- Two of these, above and below, straddle a bus duct and line up a 64.5 kg plug before its stabs enter. A lift carries the weight.
- Datum: the plug's centre line and its back plane.
- Duct: 236 mm high. When home, its face is 24 mm behind the back plane.
- Stab shrouds reach 90 mm behind the back plane; the duct must be straddled before they arrive.
- Mounting plate: face 2 mm behind the back plane, ending 112 mm from the centre line. The guide stays on it for good.
- A channel's edge passes 4.5 mm behind the back plane, 98 mm from the centre line.
- Earth spring, under the upper guide: 50 mm wide, two M6 screws at ±14 mm, 106 mm up. Its 3 mm tongue needs an opening 112 mm behind the back plane.
- Load: 30 N across the guide at that opening, from steering or from the spring.
- Indoors. 800 a year, one design for both places.

Steering needs a flat face beside the duct and a foot to weld, so this is a plain angle: 2 mm DC01, laser-cut, folded once and powder coated with the case.

The inner face stands 119 mm from the centre line, 1 mm off the duct. It reaches 122 mm back, so the duct is between the guides 32 mm before the shrouds get to it. The free corners are rounded to 6 mm.

The foot turns inward and laps the mounting plate by 17 mm. Its 2 mm thickness leaves 0.5 mm under the channel's edge.

The guide is 75 mm wide, but two 16 mm holes near the root leave 43 mm. There 30 N at 92 mm gives 30 x 92 / 28.7 = 96 MPa, while DC01 yields from about 140. It would not carry the plug, which is the lift's work.

A 6 mm hole takes the spring's tongue, and two 6.6 mm holes its screws. Powder under the spring would cut it off from the case's earth: the rear face of the upper guide's foot is masked across the spring's 50 mm before coating, so that the spring is clamped on bare steel. A smear of contact grease under it keeps off rust. The mask goes on the welded case, and the lower guide has the holes too, so one part serves both places.

CAD program (OpenSCAD, mm):

```openscad
// Guide.

$fn = 96;

PLATE_T = 2;
GUIDE_W = 75;
GUIDE_Z = 119;
GUIDE_REACH = 122;
GUIDE_HOLE_Y = -112;
BOND_Z = 106;
BOND_SCREW_X = [-14, 14];

top = GUIDE_Z + PLATE_T;
flange_h = 26;
corner_r = 6;
eps = 0.01;

function arc(c, r, from, to, n = 24) =
    [for (i = [0:n]) let (a = from + (to - from) * i / n) c + r * [cos(a), sin(a)]];

// Bent sheet across the width, with an inside bend radius of one thickness.
module folded(t = PLATE_T) {
    bend = [-3 * t, top - 2 * t];
    rotate([90, 0, 90])
        linear_extrude(GUIDE_W, center = true)
            polygon(concat(
                [[-t, top - flange_h]],
                arc(bend, 2 * t, 0, 90),
                [[-GUIDE_REACH, top], [-GUIDE_REACH, top - t]],
                arc(bend, t, 90, 0),
                [[-2 * t, top - flange_h]]
            ));
}

// Waste outside the rounded corner at the +x end of the guide's free edge.
module corner_cut(r = corner_r) {
    translate([GUIDE_W / 2 - r, -GUIDE_REACH + r, GUIDE_Z - 1])
        linear_extrude(PLATE_T + 2)
            difference() {
                translate([0, -r - eps]) square(r + eps);
                circle(r);
            }
}

// Holes square to the XY plane, as far as reach to both sides of it.
module holes(d, points, reach = 600) {
    for (p = points)
        translate(p) cylinder(h = 2 * reach, d = d, center = true);
}

difference() {
    folded();
    corner_cut();
    mirror([1, 0, 0]) corner_cut();
    holes(16, [[-12.5, -20], [12.5, -20]]);
    holes(6, [[0, GUIDE_HOLE_Y]]);
    // Earth spring's screws. On the upper guide the foot's rear face is masked here, 50 mm wide, before coating.
    rotate([90, 0, 0]) holes(6.6, [for (x = BOND_SCREW_X) [x, BOND_Z]]);
}
```
